- Hides the wires at a robot's wrist, between a round disc and a round drive that crosses it. It is fixed to the same bracket as both.
- Datum: the drive's axis (y) where it crosses the arm's axis (x, toward the tool); z up.
- Disc: 58 mm in diameter, front face at x = -48.5. Three M3 screw heads, 5.5 mm wide, stand 3 mm out of that face on a 28 mm circle, one of them at y = -14, z = 0. Drive: 58 mm in diameter about y.
- The bracket's side face lies at y = 19 from x = -39.5 forward; behind that its root reaches in to y = 14, between z = -18 and 18. A 2.2 mm tapping screw comes through it at x = -34.5, z = -11.
- At y = -19.5 a neighbouring link swings past, 75° each way.
- A wire loop of about 3.5 mm enters from above at x = -42, y = 0 and flexes as the arm rolls. Its plug is fitted after the wires are threaded.
- No load but touch. The outside should carry on the disc's round. 150 a year.

The gap is bounded by two cylinders at right angles. The cowl is therefore a 58 mm shell with 2 mm walls that carries on the disc, cut by a 59 mm cylinder so it keeps 0.5 mm from the drive. That saddle edge and the hollow behind it would need a costly mould for 150 pieces; PA12 powder printing makes them directly.

A flat wall 1.6 mm thick closes the far side at y = -18.7, which leaves 0.8 mm to the swinging link. On the other side the shell ends at the bracket's face. One screw bites into a boss with a 1.7 mm hole; the disc and the drive on either side keep the cowl from turning.

On top, a 13 mm boss gives the wire loop a 3.8 mm hole through thicker material, so the flexing lead doesn't rub on a thin edge. With square mouths it would still chafe on the upper one as the arm rolls, so both have a 1 mm radius, which leaves 2.5 mm of the hole straight between them. A shallow panel, 0.7 mm deep, is sunk beside it.

The part in build123d (millimetres):

```python
"""Roll cowl."""

from collections import namedtuple
from math import acos, atan2, cos, degrees, hypot, radians, sin
from build123d import *

def polar(r, angle, about=(0, 0)):
    return about[0] + r * cos(radians(angle)), about[1] + r * sin(radians(angle))


Drive = namedtuple("Drive", "name gears stack")
SHORT = Drive("Short", 12, 7)
DRIVE_D = 58
RING_Z = 1.8
GEAR_Z = 10.5


def wall_z(drive):
    return GEAR_Z + drive.gears


def motor_z(drive):
    return wall_z(drive) + 5


def seat_z(drive):
    return motor_z(drive) + drive.stack + 5


FOREARM = 251
ROLL_X = 195.5
ROLL_DISC = 8
ROLL_SEAT = 19
COWL_SCREW = (-34.5, -11)
COWL_PANEL = (-46, -33, 8, 17)
X, Y, Z = Vector(1, 0, 0), Vector(0, 1, 0), Vector(0, 0, 1)
ACROSS = {"x": (Plane.YZ, X), "y": (Plane.XZ, Y), "z": (Plane.XY, Z)}


def outline(*corners):
    """A polygon of (u, v) or (u, v, corner radius)."""
    with BuildSketch(mode=Mode.PRIVATE) as s:
        Polygon(*[c[:2] for c in corners], align=None)
        for u, v, r in (c for c in corners if len(c) == 3):
            fillet(s.vertices().sort_by_distance((u, v, 0))[0], r)
    return s.sketch


def rect(u0, u1, v0, v1, r=0):
    return outline(*[(u, v, r) if r else (u, v) for u, v in ((u0, v0), (u1, v0), (u1, v1), (u0, v1))])


def circles(d, spots=((0, 0),), bore=0):
    with BuildSketch(mode=Mode.PRIVATE) as s:
        with Locations(*spots):
            Circle(d / 2)
            if bore:
                Circle(bore / 2, mode=Mode.SUBTRACT)
    return s.sketch


def belt(*wheels):
    """The outline that runs anticlockwise round circles (u, v, r); a negative r is passed on its other side."""
    spans = []
    for (u, v, r), (u2, v2, r2) in zip(wheels, wheels[1:] + wheels[:1]):
        way = degrees(atan2(v2 - v, u2 - u) - acos((r - r2) / hypot(u2 - u, v2 - v)))
        spans.append((polar(r, way, (u, v)), polar(r2, way, (u2, v2)), polar(1, way + 90)))
    with BuildSketch(mode=Mode.PRIVATE) as s:
        with BuildLine():
            for (a, b, way), (c, _, _) in zip(spans, spans[1:] + spans[:1]):
                Line(a, b)
                TangentArc(b, c, tangent=way)
        make_face()
    return s.sketch


def slot(a, b, width):
    return belt((*a, width / 2), (*b, width / 2))


def boss(sketch, start, end, axis="z", at=Location(), mode=Mode.ADD):
    plane, way = ACROSS[axis]
    extrude(sketch.moved(at * Pos(way * min(start, end)) * plane.location), abs(end - start), dir=heading(at, way), mode=mode)


def cut(sketch, start, end, axis="z", at=Location()):
    boss(sketch, start, end, axis, at, Mode.SUBTRACT)


def trim(sketch, start, end, axis="z"):
    boss(sketch, start, end, axis, mode=Mode.INTERSECT)


def heading(frame, way):
    return (frame * Pos(way)).position - frame.position


ROLL_BACK = ROLL_X - FOREARM - 1
ROLL_FRONT = ROLL_BACK + ROLL_DISC
LOOP_IN = (-42, 0)
LOOP_BORE = 3.8

start, far = ROLL_FRONT + 0.2, ROLL_SEAT - seat_z(SHORT) + RING_Z
with BuildPart() as p:
    boss(circles(DRIVE_D, bore=DRIVE_D - 4), start, -13, "x")
    cut(rect(*COWL_PANEL, 2), 0, DRIVE_D)
    boss(circles(DRIVE_D - 1.4, bore=DRIVE_D - 4), start, -13, "x")  # floor of the sunk panel
    trim(rect(far, ROLL_SEAT, -30, 30), start, 0, "x")
    boss(rect(far, far + 1.6, -22, 22), start, -13, "x")
    boss(slot(COWL_SCREW, (COWL_SCREW[0], -18.5), 6), 9, ROLL_SEAT, "y")
    boss(circles(13, [LOOP_IN]), 26.5, 31)
    cut(rect(-60, start, -30, 30), -40, 40)
    cut(circles(DRIVE_D + 1), -40, 40, "y")
    cut(circles(LOOP_BORE, [LOOP_IN]), 20, 32)
    fillet(p.edges().filter_by(GeomType.CIRCLE).filter_by(lambda edge: abs(edge.radius - LOOP_BORE / 2) < 0.01), 1)  # the hole's mouths, where the lead flexes
    cut(circles(1.7, [COWL_SCREW]), 10.5, ROLL_SEAT, "y")

result = p.part
```
